- Joins a satellite antenna to the top of its mast on a spraying drone.
- Mast: an upright tube, 7 mm outside, cut square. Its axis and top end are the datum.
- Antenna: a 45 g disc of 66 mm, centred on the mast. Its underside is flat out to a radius of 29 mm.
- A 7 mm cable boot comes down from that underside, 25 mm from the axis. Keep clear of it.
- The antenna must stay level: it holds a compass, so no magnetic metal.
- Rain, spray, sun, and constant vibration.
- 2,000 a year.

Nothing here may disturb a compass, and the shape is a disc on a short tube, so I mould it in PA6-GF30. It is parted halfway up the disc.

The disc is 36 mm across and 2 mm thick. That gives about 1,000 mm² for adhesive under a 45 g antenna, and its edge stays 3.5 mm short of the cable boot.

Below it, a socket takes 8 mm of the mast. The bore is 7.2 mm, which leaves 0.1 mm all round for adhesive, and the mast's square end stops against the disc, so the antenna sits level. The socket's wall is 2 mm and flares where it meets the disc, since vibration bends the joint most there.

The model, in CadQuery:

```python
"""Antenna seat."""

import cadquery as cq

MAST_D = 7
SEAT_R = 18
SEAT_T = 2

r = MAST_D / 2 + 0.1
seat = (
    cq.Workplane("XZ")
    .polyline([(0, 0), (r, 0), (r, -8), (r + 2, -8), (r + 2.3, -1), (r + 3.3, 0), (SEAT_R, 0), (SEAT_R, SEAT_T), (0, SEAT_T)])
    .close()
    .revolve(360, (0, 0), (0, 1))
)

result = seat
```
